A thin heat shield hangs behind a wood stove with its inner face 62 mm from the firebox's back wall, and room air must be able to rise in between. This part holds it, once near the top and once near the bottom. The wall is 426 mm high. All fixings are 4.8 tapping screws at the centre and 164 mm to either side: the shield's rows lie 65.5 below the wall's top edge and 29 above its bottom edge, and an air deflector is screwed on 25.5 below the top edge. The shield's folded sides leave 403.6 mm between them. Shield and deflector together weigh about 2.5 kg. Each stove takes two, which makes 4,000 a year.

Two rows of screws are needed at the top and one at the bottom, and a single shape can serve both if it may be turned over. It is a wide U of 2 mm S235, laser-cut, folded, welded to the wall by its arms and painted. The 2 mm gives the tapping screws a thread in 3.8 pilot holes; 2.5 kg hardly loads it.

The U is 388 wide, so it fits between the shield's sides, and 62 deep, which sets the shield's distance. The arms are only 25 high and stand edge-on to the rising air. The web lies flat against the shield and is 90 high, to hold both rows.

The rows are 25 and 65 from one edge. With that edge up, near the top of the wall, they take the deflector and the shield. Turned over at the bottom, the 25 row takes the shield and the other stays empty.

The model, in FreeCAD:

```python
"""Shield bracket."""

import FreeCAD as App
import Part
from FreeCAD import Vector

SHEET_T = 2
PILOT_D = 3.8
BODY_D = 538
SHIELD_Y = 600
STAY_W = 388
STAY_ARM = 25
STAY_XS = (-164, 0, 164)
STAY_H = 90
STAY_ROWS = (25, 65)


def block(width, depth, r):
    """Block as tall as the arms, from y = 0 to depth, with its two far corners rounded."""
    box = Part.makeBox(width, depth, STAY_ARM, Vector(-width / 2, 0, -STAY_ARM))
    corners = [
        e
        for e in box.Edges
        if e.CenterOfMass.isEqual(Vector(-width / 2, depth, -STAY_ARM / 2), 1e-6)
        or e.CenterOfMass.isEqual(Vector(width / 2, depth, -STAY_ARM / 2), 1e-6)
    ]
    return box.makeFillet(r, corners)


d = SHIELD_Y - BODY_D

bracket = block(STAY_W, d, 2 * SHEET_T).cut(
    block(STAY_W - 2 * SHEET_T, d - SHEET_T, SHEET_T)
)

plate_w = STAY_W - 4 * SHEET_T
plate = Part.makeBox(
    plate_w, SHEET_T, STAY_H, Vector(-plate_w / 2, d - SHEET_T, -STAY_H)
)

holes = [
    Part.makeCylinder(PILOT_D / 2, 2 * d, Vector(x, 0, -row), Vector(0, 1, 0))
    for x in STAY_XS
    for row in STAY_ROWS
]

result = bracket.fuse(plate).removeSplitter().cut(holes)
Part.show(result)
```
